This is the rim of a 47 mm wheel for a small classroom car. Positions are from the tyre's mid-plane, on the axle.

A rubber tyre wraps it: the channel is 36.8 mm in diameter and 8.4 mm wide as moulded, with a 33.4 mm opening, and should be stretched by about 3% when fitted. On the outboard side a separate hub plate, 31 x 15.2 mm, seats 1.5 mm from the mid-plane. It has a round spigot of about 6.8 mm, which passes inboard and centres the rim, and a recess 20.5 mm across its mouth and 0.8 mm deep round that spigot.

Two M4 x 10 screws on a 25 mm circle join them. Their 7 mm heads are inboard. Their nuts sit 4.3 mm outboard and reach a radius of 16.5 mm.

The rim passes on 0.1 N m and may carry 50 N when someone leans on the car. Pupils assemble it indoors. 20,000 a year.

Stretching the 36.8 mm channel by 3% gives a rim of 38 mm, and I make it 8.4 mm wide to fill the channel. The edges are rounded at 0.7 mm so that the lip slides over. Its outboard face stops 4.2 mm from the mid-plane, just below the nuts.

A 3 mm web carries the load on four flared spokes, each about 10.6 mm wide at the bolt circle. The torque is only 100/25 = 4 N a bolt. All four spokes are drilled 4.2 mm, so the hub plate fits on either pair. The screw heads reach a radius of 16 mm, so the ring's bore steps out to 16.3 mm on that side.

The centre hole is a 7 mm square whose flats locate the round spigot. A 20 mm disc, raised 0.7 mm, ties the spokes together and sits inside the hub plate's recess.

It is injection moulded in ABS. The mould parts at the web's inboard face. The ring, the disc, the spokes' sides, the bolt holes and the centre hole have 1 degree of draft from there, and there is no undercut. Straight spokes and bolt holes would drag on the steel over the whole 3 mm of the web. Toward the outboard face the draft narrows each spoke by 0.1 mm and widens each bolt hole from 4.2 to 4.3 mm.

The model, in CadQuery:

```python
"""Rim."""

from math import radians, tan
import cadquery as cq

DRAFT = 1
RIM_D, RIM_W = 38, 8.4  # under the tyre
RIM_BORE, RIM_LIP_R, HEAD_ROOM_D = 31.4, 0.7, 32.6
WEB_T, DISC_D, DISC_H, RIM_HOLE, RIM_HOLE_R = 3, 20, 0.7, 7, 0.6
SPOKES, SPOKE_ANGLE, SPOKE_EDGE_R = 4, 46, 0.5
BOLT_CIRCLE, BOLT_HOLE = 25, 4.2
LEAD_IN = 0.4

back, lip, slope = -WEB_T / 2, RIM_W / 2, tan(radians(DRAFT))
front, rear = (lip - back) * slope, (lip + back) * slope  # draft each way from the web's inboard face
outer, bore, room = RIM_D / 2, RIM_BORE / 2, HEAD_ROOM_D / 2

disc = (
    cq.Workplane("XY", origin=(0, 0, back))
    .circle(DISC_D / 2)
    .extrude(WEB_T + DISC_H, taper=DRAFT)
    .faces(">Z")
    .edges()
    .fillet(DISC_H - 0.1)
)

flare = RIM_D * tan(radians(SPOKE_ANGLE / 2))
spoke = (
    cq.Workplane("XY", origin=(0, 0, back))
    .polyline([(0, 0), (RIM_D, -flare), (RIM_D, flare)])
    .close()
    .extrude(WEB_T, taper=DRAFT)
    .intersect(cq.Workplane("XY").cylinder(RIM_W, (room + outer) / 2))
    .cut(cq.Workplane("XY").cylinder(RIM_W, DISC_D / 4))
    .faces(">Z")
    .edges("%LINE")
    .fillet(SPOKE_EDGE_R)
)

# the ring steps back inboard, round the screw heads
section = (
    cq.Sketch()
    .polygon([
        (outer, back),
        (outer - front, lip),
        (bore + front, lip),
        (bore, back),
        (room, back),
        (room + rear, -lip),
        (outer - rear, -lip),
        (outer, back),
    ])
    .vertices(">Y or <Y")
    .fillet(RIM_LIP_R)
)
rim = cq.Workplane("XZ").placeSketch(section).revolve(360, (0, 0, 0), (0, 1, 0)).union(disc)
for i in range(SPOKES):
    rim = rim.union(spoke.rotate((0, 0, 0), (0, 0, 1), i * 360 / SPOKES))

# bolt holes, opening outboard
bolt_holes = (
    cq.Workplane("XY", origin=(0, 0, back))
    .polarArray(BOLT_CIRCLE / 2, 0, 360, SPOKES)
    .circle(BOLT_HOLE / 2)
    .extrude(WEB_T, taper=-DRAFT)
)
# square pilot hole for the hub plate, its corners toward the spokes
pilot_hole = (
    cq.Workplane("XY", origin=(0, 0, back))
    .placeSketch(cq.Sketch().rect(RIM_HOLE, RIM_HOLE, angle=45).vertices().fillet(RIM_HOLE_R))
    .extrude(WEB_T + DISC_H, taper=-DRAFT)
)
rim = rim.cut(bolt_holes).cut(pilot_hole)

top = back + WEB_T + DISC_H
rim = rim.edges(
    cq.selectors.BoxSelector(
        (-RIM_HOLE, -RIM_HOLE, top - 0.1), (RIM_HOLE, RIM_HOLE, top + 0.1), boundingbox=True
    )
).chamfer(LEAD_IN)

result = rim
```
